This part joins the shank link of a load-carrying leg frame to the foot plate at the inner ankle, and lets the foot roll and flex. The datum is the roll axis, level and fore-and-aft. The link's eye there is 14 mm wide, 16 mm over its bush flanges, and turns on an 8 mm pin 26.1 mm long under its head; flats on the eye, 8.3 mm from the axis, must find a stop at 15° either way. The flexion axis crosses 30 mm below, with a 10 mm pin in a flanged bush 12 mm outside and 9 mm long. The foot plate's 4.76 mm upright starts 3.6 mm to the foot's side of the datum; flats on its top, 13 mm above the flexion axis, must find a stop at 40° down and 25° up. It bears 385 N downward and 16 N m at the roll stops, in mud and water. We need 100 a year.

Two crossed axes and four stops in a small space call for one solid piece, milled from 7075-T6 and anodised.

The upper half is a fork, 26 mm long to suit the pin. Its 16.2 mm slot leaves 0.1 mm beside each bush flange and two 4.9 mm cheeks. The slot's floor lies 8.3 mm below the roll axis, where the eye's flats land.

Below, the 16 mm body is cut back to an 8 mm blade on the side away from the foot. That makes room for the foot plate's upright and fits the bush, whose flange stands outside. The cut ends in a ledge 13 mm above the flexion axis, which is the stop for the plate's flats. No separate stop parts are needed.

At the 12 mm bush hole the blade keeps 14 × 8 mm, so 16,000 / 149 mm³ is 107 MPa. The round lower end and the 6 mm radii on top keep corners off the other leg.

CAD program (CadQuery, mm):

```python
"""Ankle connector."""

import cadquery as cq

END_PLAY = 0.1
LEAD = 0.3
ANKLE_RISE = 30
SMALL_PIN = 8
SHORT_SEAT = 12
SHORT_BUSH = 9
FLANGE = 1
ANKLE_WIDTH = 26
CONNECTOR = 16
CONNECTOR_ROUND = 6
ROLL_EYE = 8.3
ROLL_EYE_WIDTH = 14
FOOT_EYE = 13
BLADE = SHORT_BUSH - FLANGE
ANKLE_SLOT = ROLL_EYE_WIDTH + 2 * (FLANGE + END_PLAY)


def make_ankle_connector():
    """Forks round the shank link's eye, and carries the ankle bush (along x) in a blade below. The foot plate stops on its ledge."""
    half = CONNECTOR / 2
    side = ANKLE_WIDTH / 2
    connector = (
        cq.Workplane("YZ")
        .workplane(offset=-half)
        .moveTo(-side, half)
        .lineTo(side, half)
        .lineTo(side, -ANKLE_RISE)
        .threePointArc((0, -ANKLE_RISE - side), (-side, -ANKLE_RISE))
        .close()
        .extrude(CONNECTOR)
        .edges("|Y and >Z")
        .fillet(CONNECTOR_ROUND)
    )
    ledge = cq.Workplane(
        origin=(half - BLADE - CONNECTOR, 0, FOOT_EYE - 2 * ANKLE_RISE)
    ).box(CONNECTOR, ANKLE_WIDTH, ANKLE_RISE, centered=(False, True, False))
    slot = cq.Workplane(origin=(0, 0, -ROLL_EYE)).box(
        CONNECTOR, ANKLE_SLOT, ANKLE_RISE, centered=(True, True, False)
    )
    blade_face = cq.Plane(
        origin=(half - BLADE, 0, -ANKLE_RISE), xDir=(0, 1, 0), normal=(-1, 0, 0)
    )
    return (
        connector.cut(ledge)
        .cut(slot)
        .copyWorkplane(cq.Workplane(blade_face))
        .cskHole(SHORT_SEAT, SHORT_SEAT + 2 * LEAD, 90, depth=BLADE)
        .faces(">Y")
        .workplane(origin=(0, 0, 0))
        .cskHole(SMALL_PIN, SMALL_PIN + 2 * LEAD, 90)
        .faces("<Y")
        .workplane(origin=(0, 0, 0))
        .cskHole(SMALL_PIN, SMALL_PIN + 2 * LEAD, 90)
    )


result = make_ankle_connector()
```
